This part joins a robot's sliding table to four guide blocks that run beneath a fixed dust cover. From the middle of the blocks' top plane, the blocks sit 22 mm fore and aft and 34 mm to each side, with M3 holes 20 × 25 mm apart; the cover's edges reach 58 mm to each side and lie 12 to 19 mm up, the bed's walls stand 55 to 58 mm out and 5 mm up, and the table bolts on 25 mm up by M4 screws at ±30 and ±63 mm with 4 mm dowels at 0 and ±63. A belt clamp hangs under the middle on two M3 screws, 7 mm fore and aft and 2 mm to one side; at the front end of travel an idler fork, 20 mm wide and 4 mm high, comes within 37 mm of the middle. It carries 200 N, travels 300 mm between buffers 399 mm apart, and 200 are made a year.

The load must get from the blocks to the table without passing through the cover, so the section goes under the cover, over the bed's walls and up outside. One piece milled from 6061 keeps the blocks' plane and the table's plane parallel without joints to adjust.

The plate is 11 mm thick and stays 1 mm below the cover's edges. Over the bed's walls its underside rises by 6 mm, which clears them by 1 mm and leaves 5 mm of metal. Even with 200 N on one side, 10.5 mm out, that neck sees 2,100 / (86 × 25 / 6) = 6 N/mm². The arms are 8 mm wide, 1 mm outside the cover, and take the table's threads and dowels.

At 86 mm long it leaves 313 mm of travel. A pocket 6 mm deep at the front lets the idler fork in. The screw heads for blocks and belt clamp are sunk, so nothing rubs on the cover.

The model, in build123d:

```python
"""Saddle. It passes under the cover and over the bed's walls. x runs to the rear, and the blocks' top plane is at z = 28."""

from collections import namedtuple
from build123d import *

RIGHT = (1, 0, 0)
BACK = (0, 1, 0)
UP = (0, 0, 1)
DOWN = (0, 0, -1)
BOTH = (-1, 1)
CUT = Mode.SUBTRACT
STANDING = (Align.CENTER, Align.CENTER, Align.MIN)
Rail = namedtuple("Rail", "width height pitch sink top gap block_w block_l holes_x holes_y deep")
RAIL_15 = Rail(15, 10, 40, 4.5, 16, 4, 32, 42, 20, 25, 4)  # miniature profile rail 15
CARRIAGE_Z = 28
Y_RAIL_X = -7
Y_RAIL_OFF = 34
Y_BLOCK_OFF = 22
SADDLE_HALF = 43
CARRIAGE_TOP = 53
DOWEL_PRESS = -0.02
LEAD_IN = 0.4
TABLE_T = 6
Screws = namedtuple("Screws", "kind d length grip out seats")
PITCH = {3: 0.5, 4: 0.7, 5: 0.8, 6: 1, 8: 1.25}
CLEARANCE = {3: 3.4, 4: 4.5, 5: 5.5, 6: 6.6}
COUNTERBORE = {3: 6.2, 4: 7.6, 5: 9.5, 6: 11}


def corners(dx, dy, z=0, x=0, y=0):
    return [(x + i * dx / 2, y + j * dy / 2, z) for i in BOTH for j in BOTH]


def point(frame, x=0, y=0, z=0):
    return [round(v, 4) for v in (frame * Pos(x, y, z)).position]


def heading(frame, way):
    return [round(v, 6) for v in (frame * Pos(*way)).position - frame.position]


def facing(at, out):
    return Plane(origin=tuple(at), z_dir=tuple(out)).location


def shifted(screws, *frames):
    """The same screws as seen from outside these frames."""
    return screws._replace(out=heading(frames[0], screws.out), seats=[point(f, *p) for f in frames for p in screws.seats])


def block_screws(rail, length=10):
    grip = length - rail.deep + 0.5
    return Screws("Cap", 3, length, grip, UP, corners(rail.holes_x, rail.holes_y, rail.top + grip))


Y_RAILS = [Pos(Y_RAIL_X, s * Y_RAIL_OFF, CARRIAGE_Z - RAIL_15.top) for s in BOTH]
Y_BLOCKS = [rail * Pos(s * Y_BLOCK_OFF - Y_RAIL_X, 0) for rail in Y_RAILS for s in BOTH]
CLAMP_SCREWS = Screws("Countersunk", 3, 10, 5, UP, [(s * 7, 2, CARRIAGE_Z + 5) for s in BOTH])
DEEP_CLAMP_SCREWS = CLAMP_SCREWS._replace(kind="Cap", grip=4.5, seats=[(x, y, z - 0.5) for x, y, z in CLAMP_SCREWS.seats])
TABLE_SCREWS = Screws("Countersunk", 4, 12, TABLE_T, UP, corners(60, 126, CARRIAGE_TOP + TABLE_T))
TABLE_DOWELS = [(0, s * 63, CARRIAGE_TOP) for s in BOTH]


def rod(starts, way, d, length, mode=Mode.ADD):
    with Locations(*[facing(p, way) for p in starts]):
        Cylinder(d / 2, length, align=STANDING, mode=mode)


def drill(starts, way, d, depth):
    rod(starts, way, d, depth, CUT)


def ream(mouths, way, d, depth):
    """Holes that fit, each with a lead-in."""
    drill(mouths, way, d, depth)
    with Locations(*[facing(p, way) for p in mouths]):
        Cone(d / 2 + LEAD_IN, d / 2 - LEAD_IN, 2 * LEAD_IN, align=STANDING, mode=CUT)


def outline(points):
    """A face through (x, y) or (x, y, corner radius)."""
    with BuildSketch() as sketch:
        with BuildLine():
            Polyline(*[p[:2] for p in points], close=True)
        make_face()
        for p in points:
            if len(p) > 2:
                fillet(sketch.vertices().sort_by_distance((p[0], p[1], 0))[0], p[2])
    return sketch.sketch


def oblong(x0, x1, y0, y1, r=0):
    return outline([(x, y, r) if r else (x, y) for x, y in ((x0, y0), (x1, y0), (x1, y1), (x0, y1))])


def mirrored(half):
    """A whole outline from its right half."""
    return half + [(-p[0], *p[1:]) for p in reversed(half)]


def prism(face, axis, start, end, mode=Mode.ADD):
    """Extrudes a face that is drawn in (y, z), (x, z) or (x, y) along X, Y or Z."""
    plane, way = {"X": (Plane.YZ.offset(start), RIGHT), "Y": (Plane.XZ.offset(-start), BACK), "Z": (Plane.XY.offset(start), UP)}[axis]
    extrude(plane.location * face, amount=end - start, dir=way, mode=mode)


def clearance(screws, sink=0, d=None):
    """Through holes for these screws, with their countersinks, or counterbores so deep."""
    drill(screws.seats, -Vector(screws.out), d or CLEARANCE[screws.d], screws.grip)
    if sink:
        drill(screws.seats, screws.out, COUNTERBORE[screws.d] + 0.6 * (screws.kind == "Button"), sink)
    if screws.kind == "Countersunk":
        r = 1.12 * screws.d + 0.02
        with Locations(*[facing(p, -Vector(screws.out)) for p in screws.seats]):
            Cone(r, 1, r - 1, align=STANDING, mode=CUT)


def tap(mouths, way, d, deep):
    """Blind threads, drilled three pitches deeper."""
    core, depth = d - PITCH[d], deep + 3 * PITCH[d]
    drill(mouths, way, d, deep)
    drill(mouths, way, core, depth)


def tapped(screws, through=0):
    """The threads that these screws go into: through a wall so thick, or blind."""
    way = -Vector(screws.out)
    mouths = [Vector(p) + way * screws.grip for p in screws.seats]
    if through > 3 * screws.d:
        drill(mouths, way, screws.d, 2.5 * screws.d)
        drill(mouths, way, screws.d - PITCH[screws.d], through)
    elif through:
        drill(mouths, way, screws.d, through)
    else:
        tap(mouths, way, screws.d, screws.length - screws.grip + 2 * PITCH[screws.d])


with BuildPart() as saddle:
    prism(outline(mirrored([(52.5, CARRIAGE_Z), (52.5, 34), (59, 34), (59, CARRIAGE_Z), (67, CARRIAGE_Z), (67, CARRIAGE_TOP),
                            (59, CARRIAGE_TOP), (59, 39)])), "X", -SADDLE_HALF, SADDLE_HALF)
    prism(oblong(-SADDLE_HALF - 5, -30, -12, 12, 3.2), "Z", CARRIAGE_Z, 34, CUT)  # room for the idler's fork
    clearance(shifted(block_screws(RAIL_15), *Y_BLOCKS), sink=5)
    clearance(DEEP_CLAMP_SCREWS, sink=7)
    tapped(TABLE_SCREWS)
    ream(TABLE_DOWELS, DOWN, 4 + DOWEL_PRESS, 8)

result = saddle.part
```
